- A pair of these links an actuator's rod to a lifting arm, one on each side of the rod.
- Datum: the 8 mm rod pin's axis in its upper position.
- The arm's cross member is a 30 mm square steel tube, with its centre 49 mm ahead of the datum at the same height.
- The rod comes from behind and above, 40 degrees to the horizontal. Lifting pulls the pin that way with 2,500 N, shared by the pair.
- When the blade rests on the ground, the pin must be free to move 25 mm forward and down at 45 degrees, and back.
- Snow and grit; it moves at 10 mm/s at most.
- 400 a year.

The free travel makes this a slotted plate. The slot is 8.4 mm wide, 25 mm between its end centres, and runs down and forward at 45 degrees. Lifting draws the pin into its upper end.

Each lug takes 1,250 N. In 5 mm S235 the pin bears with 1,250 / (8 × 5) = 31 MPa, which is low enough for a joint that slides in grit. A 14 mm radius round the slot leaves 9.8 mm of metal beside it.

At the front a 30.5 mm notch reaches 15 mm over the tube, half its depth. It sets the lug's height and angle by itself, so the welder only has to space the pair, and the weld runs on three faces of the tube. The plate is 60 mm high behind the notch, to carry the pull into the jaws. The laser cuts all of it at once, and the coat comes after welding.

The model, in CadQuery:

```python
"""Rod lug."""

from math import cos, radians, sin
import cadquery as cq

PLATE_T = 5                       # lugs, ribs and feet
SLOT_PLAY = 0.5                   # of laser-cut holes and notches that take another piece for welding
TUBE = 30
ARM_FRONT_Y = -790
ROD_PIN_Y = -741
EYE_HOLE = 8.4
EYE_R = 14
ROD_LUG_H = 60
FLOAT, FLOAT_ANGLE = 25, 45               # slot in the rod lugs: with the rod right out, the blade lies on the ground by its own weight


def polar(r, angle):
    return r * cos(radians(angle)), r * sin(radians(angle))


face, nose, jaw = ARM_FRONT_Y + TUBE / 2 - ROD_PIN_Y, ARM_FRONT_Y - ROD_PIN_Y, (TUBE + SLOT_PLAY) / 2
half = [(-24, ROD_LUG_H / 2), (nose + 8, ROD_LUG_H / 2), (nose, TUBE / 2 + 6), (nose, jaw), (face, jaw)]
lug = (
    cq.Workplane("XY")
    .polyline([(0, 0), (0, EYE_R), (-16, EYE_R), *half, *[(x, -y) for x, y in half[::-1]]])
    .close()
    .extrude(PLATE_T / 2, both=True)
)
eye = (
    cq.Workplane("XY")
    .pushPoints([polar(-FLOAT / 2, FLOAT_ANGLE)])
    .slot2D(FLOAT + 2 * EYE_R, 2 * EYE_R, FLOAT_ANGLE)
    .extrude(PLATE_T / 2, both=True)
)
slot = (
    cq.Workplane("XY")
    .pushPoints([polar(-FLOAT / 2, FLOAT_ANGLE)])
    .slot2D(FLOAT + EYE_HOLE, EYE_HOLE, FLOAT_ANGLE)
    .extrude(PLATE_T, both=True)
)

result = lug.union(eye).cut(slot)
```
